Polished fibre ends must stay clean in a bag or drawer, so each cord carries two identical covers, 200,000 a year. Each fits a ceramic ferrule 2.499 mm across. On one plug the ferrule stands 8.0 mm out of a flat face. On the other it sits in a well 4.8 across, which starts 2.1 behind the tip; its floor narrows from 4.8 at 6.9 behind the tip to 3.8 at 7.4. Nothing may touch the polished face. Fingers pull the cover off and push it back many times, and it must not fall off by itself.

The narrow well sets the outside: a shank of 4.3 at the mouth, with slight draft, enters it. On that plug the mouth stops on the sloping floor about 7.15 behind the tip; on the other it stops at the flat face, at 8.0. A blind bore 10 deep therefore leaves at least 2 mm ahead of the polished face.

The bore is 2.7, loose on the ferrule. Three ribs inside leave 2.4, so they press on it by about 0.05 each and tolerate small differences in size. They start 3 mm in, with rounded ends, so the ferrule is already guided when it meets them. I estimate a hold of about 5 N, still to be tested.

A flange at the closed end, 6.8 across and 2.5 thick with a rounded edge, gives the fingers something to pull. LDPE is soft enough for the ribs to yield without marking the ceramic, and it injection moulds cheaply on a simple pin.

The part in FreeCAD (millimetres):

```python
"""Dust cap. Its z starts at the open mouth and runs to the closed end."""

import math
import FreeCAD as App
import Part
from FreeCAD import Vector

DRAFT = 0.5
EDGE = 0.2
FINE_EDGE = 0.1
SLOPE = math.tan(math.radians(DRAFT))
CAP_D, CAP_L, CAP_FLANGE_D, CAP_FLANGE_L, CAP_EDGE = 4.3, 12.0, 6.8, 2.5, 0.9
CAP_BORE, CAP_DEPTH, CAP_GRIP_D, CAP_RIBS, CAP_RIB_R, CAP_RIB_Z = 2.7, 10.0, 2.4, 3, 0.35, 3.0  # ribs in the bore grip a ferrule with 5 N

ORIGIN = Vector(0, 0, 0)
Z_AXIS = Vector(0, 0, 1)


def half_section(*points):
    """The face through (diameter, z) points that a round piece is revolved from."""
    corners = [Vector(d / 2, 0, z) for d, z in points]
    return Part.Face(Part.makePolygon(corners + corners[:1]))


def cap_bore():
    """The room for a ferrule, between ribs whose ends are rounded to lead it in."""
    bore = half_section(
        (0, 0), (CAP_BORE + 2 * FINE_EDGE, 0), (CAP_BORE, EDGE), (CAP_BORE, CAP_DEPTH), (0, CAP_DEPTH)
    ).revolve(ORIGIN, Z_AXIS, 360)
    centre = Vector(CAP_GRIP_D / 2 + CAP_RIB_R, 0, CAP_RIB_Z)
    rib = Part.makeCylinder(CAP_RIB_R, CAP_DEPTH, centre).fuse(
        Part.makeSphere(CAP_RIB_R, centre, Z_AXIS, -90, 0, 360)
    )
    for i in range(CAP_RIBS):
        bore = bore.cut(rib.rotated(ORIGIN, Z_AXIS, 90 + i * 360 / CAP_RIBS))
    return bore


shank = CAP_L - CAP_FLANGE_L
cap = half_section(
    (0, 0), (CAP_D, 0), (CAP_D + 2 * shank * SLOPE, shank), (CAP_FLANGE_D, shank), (CAP_FLANGE_D, CAP_L), (0, CAP_L)
).revolve(ORIGIN, Z_AXIS, 360)
rim = [e for e in cap.Edges if all(abs(v.Z - CAP_L) < 1e-6 for v in e.Vertexes)]
cap = cap.makeFillet(CAP_EDGE, rim).cut(cap_bore())

result = cap
Part.show(result)
```
